Inside a fan's plastic hub, a cup holds the motor's ring magnet and closes its magnetic circuit. The rotor turns at 16,000 rpm and passes on up to 24 mNm.

Heights are from the fan's outlet face, in mm.
- Magnet: four poles, 28.75 outside, 26.35 inside, 12 long, bonded in with its upper end at z = 27.
- Bush: a brass spigot of 6.53 enters from above; its shoulder rests on the cup at z = 31. The joint must centre the cup.
- Hub: bore 31.4 near the top, lower edge at z = 14; the cup is bonded in.
- Ten ribs, the first along x, part the top of the hub into pockets. Five air holes of 4, on a radius of 9.5 in the middle of every second pocket, must stay open to the winding.
- The winding reaches up to z = 28.
- Balancing putty needs a place below the magnet.
- 200,000 a year, two a product.

The wall must carry flux from pole to pole, so the cup is steel: DC01, 1.2 thick, which draws well. It is blanked, drawn in two steps, trimmed, pierced and plated.

Outside it measures 31.2, which leaves 0.1 all round for adhesive in the hub. Inside it is 28.8, with 0.05 on the diameter for the magnet's bond. The inner bottom radius is 2.8, more than two thicknesses, which suits the draw. It begins at z = 27, but with the play for the bond it stops a centred magnet only at z = 27.4. So a stepped plug must hold the magnet 1 mm inside the mouth while the adhesive sets.

The mouth reaches down to z = 14. The 1 mm below the magnet is the ledge for the putty.

The centre hole is reamed to 6.50, true to the wall, and presses 0.03 tight on the spigot. Five holes of 4 line up with those of the hub.

Speed is no threat: wall and magnet together give under 10 MPa of hoop stress.

The part in CadQuery (millimetres):

```python
"""Rotor cup."""

import cadquery as cq

ROTOR_Z = 14
CUP_D = 31.2
CUP_T = 1.2
CUP_R = 2.8
CUP_TOP = 31
CUP_HOLE = 6.5
NOSE_RIBS = 10
VENT_D, VENT_R = 4, 9.5  # in every second pocket of the hub, to cool the winding

cup = (
    cq.Workplane("XY", origin=(0, 0, ROTOR_Z))
    .circle(CUP_D / 2)
    .extrude(CUP_TOP - ROTOR_Z)
    .edges(">Z")
    .fillet(CUP_R + CUP_T)
    .faces("<Z")
    .shell(-CUP_T)
)

cup = (
    cup.faces(">Z")
    .workplane(origin=(0, 0, CUP_TOP))
    .hole(CUP_HOLE, 2 * CUP_T)
    .faces(">Z")
    .workplane(origin=(0, 0, CUP_TOP))
    .polarArray(VENT_R, 0.5 * 360 / NOSE_RIBS, 360, NOSE_RIBS // 2)
    .hole(VENT_D, 2 * CUP_T)
)

result = cup
```
